Liquid leaves a diaphragm pump through a flap valve, then this part, then a manifold below. Origin: port centre on the valve plate's outer face; z away from the pump, y up.

- Four M8 screws at x = ±36.5, y = -20.5 and 43.
- The flap, 42 wide, hinges at y = 24 and opens 45 degrees toward +z. Its two studs at x = ±15, y = 35 reach z = 17.5.
- A rubber seal 2 wide and 2.5 high runs round the flap on z = 0.
- The manifold's spigot, 43.9 mm with an O-ring, lies on y = -92, points to +z and ends at z = -4. An M8 x 60 screw at y = -122.5 pulls the two together.
- 8.6 bar, so 1.3 kN pushes the spigot out.
- Passes 20 mm lumps in oily water with sand.
- Stay within z = 70.
- 4,000 a year.

The flow leaves the valve, drops 92 mm and turns back toward the pump. No straight core can shape that, so the elbow is sand cast in A356 round a sand core, and the joint faces are then machined.

Over the valve stands a hood. Its roof slopes at 45 degrees, parallel to the open flap, so the room follows the flap and no deep pocket is left above it to hold sand. From there a 34 mm bore leads down and round a 38 mm bend to the socket. Walls are about 5 mm, and the outside ends at z = 63.75.

The socket is 44 mm across and 12 mm deep, with a bevelled mouth for the O-ring. Its floor lies at z = -4, so the lug screw clamps the spigot against solid metal.

The flange is 7.5 mm thick, with 22 mm bosses at the screws and scallops in the hood beside the upper heads. A groove 3 mm wide and 2 mm deep squeezes the seal by 20%.

The part in FreeCAD (millimetres):

```python
"""Discharge elbow."""

from math import acos, atan2, copysign, cos, hypot, pi, radians, sin, tan
import FreeCAD as App
import Part
from FreeCAD import Vector

DRAFT = 1.5
SAND_STOCK = 2
SLOPE, LEAD_IN = tan(radians(DRAFT)), tan(radians(60))
CLEAR = {6: 6.6, 8: 9, 10: 11}
GROOVE_W, GROOVE_DEPTH = 3, 2  # groove for the rubber seal, 2 wide and 2.5 high
ORIGIN, X_AXIS, Y_AXIS, Z_AXIS = Vector(0, 0, 0), Vector(1, 0, 0), Vector(0, 1, 0), Vector(0, 0, 1)


def pair(x, y):
    return [(x, y), (-x, y)]


DISCHARGE_Y = -60.5
BOTTOM_Y = -152.5
BOSS_X = 36.5
BOSS_LOW = -20.5
BOSS_HIGH = 43
BOSS_R = 9
ELBOW_SCREWS = pair(BOSS_X, BOSS_LOW) + pair(BOSS_X, BOSS_HIGH)
SEAT_EDGE = [(0, 33, 70), (BOSS_X, BOSS_LOW, BOSS_R), (BOSS_X + 4, BOSS_LOW + 13, -4),
             (BOSS_X + 4, BOSS_HIGH - 13, -4), (BOSS_X, BOSS_HIGH, BOSS_R), (18, 37, 20), (0, 37.5, 20)]
SEAL_LINE = [(0, -1, 31), (17, 41, 11)]
FLAP_LIFT = 45
PIPE_D, BORE_D, BEND_R, BEND_Z = 44.5, 34, 38, 3.5
ELBOW_PLATE, ELBOW_BOSS, SPOT_D, SCALLOP_R = 7.5, 22, 19, 11.5
COLLAR_R, COLLAR_Z, LUG_Y, LUG_R, LUG_Z = 27.5, -16, 30.5, 10, 19.5
SOCKET_D, SOCKET_L = 44, 12  # the lug screw clamps the manifold's spigot onto the socket's floor
HOOD_R, HOOD_TOP, HOOD_FACE, HOOD_ROOF, HOOD_SPINE = 31, 55, 33.5, 59, [(-2, -6), (12, 30), (37, 62)]
PIPE_WALL, COLLAR_L = (PIPE_D - BORE_D) / 2, BEND_Z - COLLAR_Z + SAND_STOCK
DROP = BOTTOM_Y - DISCHARGE_Y


def outline(corners, inset=0, z=0):
    """A polygon of corners (x, y), or (x, y, radius) where they are rounded.

    The corners run anticlockwise; inset moves every side inward.
    """
    points = [Vector(c[0], c[1], z) for c in corners]
    bends = []
    for before, point, after, corner in zip(points[-1:] + points[:-1], points, points[1:] + points[:1], corners):
        u, v = (point - before).normalize(), (after - point).normalize()
        point = point + Vector(-u.y - v.y, u.x + v.x, 0) * (inset / (1 + u.dot(v)))
        if len(corner) == 2:
            bends.append([point])
            continue
        turn = atan2(u.x * v.y - u.y * v.x, u.dot(v))
        radius = corner[2] - copysign(inset, turn)
        reach = radius * tan(abs(turn) / 2)
        middle = point + (v - u).normalize() * (radius / cos(turn / 2) - radius)
        bends.append([point - u * reach, middle, point + v * reach])
    edges = []
    for bend, onward in zip(bends, bends[1:] + bends[:1]):
        edges.append(Part.LineSegment(bend[-1], onward[0]).toShape())
        if len(onward) == 3:
            edges.append(Part.Arc(*onward).toShape())
    return Part.Wire(edges)


def belt(circles, grow=0, z=0):
    """The outline that runs anticlockwise round circles (x, y, r), hollow where r is negative."""
    circles = [*circles, *[(-x, y, r) for x, y, r in reversed(circles) if x]]
    wheels = [(x, y, r + grow) for x, y, r in circles]
    following = wheels[1:] + wheels[:1]
    normals = [atan2(by - ay, bx - ax) - acos((ra - rb) / hypot(bx - ax, by - ay))
               for (ax, ay, ra), (bx, by, rb) in zip(wheels, following)]

    def on_wheel(wheel, angle):
        x, y, r = wheel
        return Vector(x + r * cos(angle), y + r * sin(angle), z)

    edges = []
    for a, b, normal, onward in zip(wheels, following, normals, normals[1:] + normals[:1]):
        turn = (onward - normal) % (2 * pi) if b[2] > 0 else -((normal - onward) % (2 * pi))
        end = on_wheel(b, normal)
        edges.append(Part.LineSegment(on_wheel(a, normal), end).toShape())
        edges.append(Part.Arc(end, on_wheel(b, normal + turn / 2), on_wheel(b, onward)).toShape())
    return Part.Wire(edges)


def slice_of(wire, height):
    """A straight prism on a level outline."""
    return Part.Face(wire).extrude(Vector(0, 0, height))


def draw(x, corners, length):
    """A drafted prism that narrows away from a plane across x, toward -x where length is negative."""
    loft = Part.makeLoft([outline(corners), outline(corners, abs(length) * SLOPE, length)], True, True)
    faces = []
    for face in loft.Faces:
        if not isinstance(face.Surface, (Part.Plane, Part.Cone)):
            # The loft leaves its flat sides as splines
            points = [v.Point for v in face.OuterWire.OrderedVertexes]
            face = Part.Face(Part.makePolygon(points + points[:1]))
        faces.append(face)
    prism = Part.Solid(Part.Shell(faces))
    prism.Placement = App.Placement(Vector(x, 0, 0), App.Rotation(Y_AXIS, Z_AXIS, X_AXIS))
    return prism


def turned(corners):
    """A solid of revolution about z, from corners (radius, height)."""
    solid = Part.Face(outline(corners)).revolve(ORIGIN, Y_AXIS, 360)
    return solid.rotated(ORIGIN, X_AXIS, 90)


def blend(body, parts, radius, where=lambda middle: True):
    """Fillets the edges of a body that none of its parts had, where their middles suit."""
    old = Part.Compound([e for part in parts for e in part.Edges if not e.Degenerated])

    def position(edge, t):
        return edge.valueAt(edge.getParameterByLength(t * edge.Length))

    def is_new(edge):
        points = [position(edge, t) for t in (0.3, 0.6)]
        return any(Part.Vertex(p).distToShape(old)[0] > 1e-3 for p in points)

    edges = [e for e in body.Edges if not e.Degenerated and where(position(e, 0.5)) and is_new(e)]
    return body.makeFillet(radius, edges)


def above(body, z):
    """What a body has above a height."""
    return body.common(Part.makeBox(400, 600, 400, Vector(-200, -300, z)))


def symmetric(body):
    """Mirrors the right half onto the left."""
    right = body.common(Part.makeBox(200, 600, 600, Vector(0, -300, -300)))
    return right.fuse(right.mirror(ORIGIN, X_AXIS)).removeSplitter()


def lug(length):
    """A lug for the screw that ties a manifold to an elbow; both ends lean, for draft."""
    lean = 45 * SLOPE
    side = [(0, -lean), (45, 0), (45, length), (0, length + lean)]
    block = draw(0, side, 15).fuse(draw(0, side, -15))
    rim = slice_of(belt([(0, 0, LUG_R + 4), (0, LUG_Y, LUG_R)], z=-50), 100)
    return blend(block.common(rim), (block, rim), 2, lambda middle: middle.z > length - 1)


def elbow_flange(run):
    """A plate with a bar for each pair of screws, blended into the run that stands on it."""
    low, high, back, plate, top = BOSS_LOW + 12.3, BOSS_HIGH - 12.3, -SAND_STOCK - 2.3, ELBOW_PLATE + 2.3, ELBOW_BOSS + 3.5
    side = [(-45, back), (65, back), (65, top), (high, top, 3), (high, plate, 4), (low, plate, 4), (low, top, 3), (-45, top)]
    slab = draw(-50, [(-45, back), (65, back), (65, top), (-45, top)], 100)
    rim = slice_of(belt(SEAT_EDGE, z=-30), 60)
    flange = blend(slab.common(rim), (slab, rim), 1.5, lambda middle: middle.z > ELBOW_BOSS - 1)
    flange = flange.common(draw(-50, side, 100))
    return symmetric(blend(flange.fuse(run), (flange, run), 2, lambda middle: middle.y < high - 5))


def collared(elbow, y):
    """Blends on the socket for a manifold, with its lug turned down, toward -y."""
    mouth = Vector(0, y, COLLAR_Z - SAND_STOCK)
    collar = turned([(0, -1), (BORE_D / 2 - 1, -1), (COLLAR_R, 0.5), (COLLAR_R, COLLAR_L - 1, 2),
                     (PIPE_D / 2 - 2, COLLAR_L + 3), (0, COLLAR_L + 3)])
    collar = collar.rotated(ORIGIN, Z_AXIS, 180).translated(mouth)
    body = blend(elbow.fuse(collar), (elbow, collar), 4)
    block = lug(LUG_Z + 1 - COLLAR_Z + SAND_STOCK).rotated(ORIGIN, Z_AXIS, 180).translated(mouth)
    return blend(body.fuse(block), (body, block), 2, lambda middle: middle.z > COLLAR_Z)


def machine_elbow(body, y):
    lug_at = [(0, y - LUG_Y)]
    body = above(body.cut(slice_of(belt(SEAT_EDGE, 2), -5)), COLLAR_Z)
    socket = turned([(0, 0), (SOCKET_D / 2 + 1, 0), (SOCKET_D / 2, LEAD_IN), (SOCKET_D / 2, SOCKET_L), (0, SOCKET_L)])
    body = body.cut(socket.translated(Vector(0, y, COLLAR_Z)))
    for z, points in (ELBOW_BOSS, ELBOW_SCREWS), (LUG_Z, lug_at):
        for px, py in points:
            body = body.cut(Part.makeCylinder(CLEAR[8] / 2, z - COLLAR_Z, Vector(px, py, COLLAR_Z)))
            body = body.cut(Part.makeCylinder(SPOT_D / 2, 20, Vector(px, py, z)))
    return body


def flap_face(body):
    """Downstream of a seat: the groove of the seat seal"""
    island = slice_of(belt(SEAL_LINE, -GROOVE_W / 2), GROOVE_DEPTH)
    return body.cut(slice_of(belt(SEAL_LINE, GROOVE_W / 2), GROOVE_DEPTH).cut(island))


def hood(wall):
    """Room for the open flap; its outside, or less a wall its inside, which keeps clear of the seal's groove."""
    roof, top, face = HOOD_ROOF - wall / cos(radians(FLAP_LIFT)), HOOD_TOP - 1.7 * wall, HOOD_FACE - wall
    side = [(-50, -10), (top, -10), (top, face, 10 - wall), (roof - face, face, 6 + wall), (-50, roof + 50)]
    sections = [belt([(0, y, HOOD_R), (HOOD_R - 10, y + 60, 6)], -wall, z) for y, z in HOOD_SPINE]
    shaft = above(Part.makeLoft(sections, True, False, False, 8), -wall)
    prism = draw(-40, side, 80)
    room = blend(shaft.common(prism), (shaft, prism), 3 if wall else 7, lambda middle: middle.z > 1)
    # Scallops round the heads of the upper screws
    cone = Part.makeCone(SCALLOP_R + wall, SCALLOP_R + wall + 2, 20).rotated(ORIGIN, Z_AXIS, 90)
    scallops = Part.Compound([cone.translated(Vector(x, y, ELBOW_BOSS - 4)) for x, y in ELBOW_SCREWS[2:]])
    scalloped = room.cut(scallops)
    if wall:
        return scalloped
    return blend(scalloped, (room, scallops), 3, lambda middle: middle.z > ELBOW_BOSS - 3.9)


def discharge_run(d, past=0):
    """A round bar that rises from the collar and bends over into the hood."""
    def on_bend(angle):
        return Vector(0, DROP + BEND_R * (1 + cos(radians(angle))), BEND_Z + BEND_R * sin(radians(angle)))

    start, bend, end = Vector(0, DROP, COLLAR_Z - past), Vector(0, DROP, BEND_Z), on_bend(45)
    path = Part.Wire([
        Part.LineSegment(start, bend).toShape(),
        Part.Arc(bend, on_bend(112.5), end).toShape(),
        Part.LineSegment(end, end + Vector(0, 22 * cos(radians(-45)), 22 * sin(radians(-45)))).toShape(),
    ])
    circle = Part.Circle(start, Z_AXIS, d / 2).toShape().rotated(start, Z_AXIS, 90)
    return path.makePipeShell([Part.Wire([circle])], True, False, 0)


def discharge_elbow_body():
    flange, run = elbow_flange(hood(0)), discharge_run(PIPE_D)
    return collared(blend(flange.fuse(run), (flange, run), 3), DROP)


def discharge_passage():
    return symmetric(hood(PIPE_WALL)).fuse(discharge_run(BORE_D, PIPE_WALL))


elbow = discharge_elbow_body().cut(discharge_passage())
elbow = machine_elbow(elbow, DROP)
elbow = flap_face(elbow)

result = elbow
Part.show(result)
```
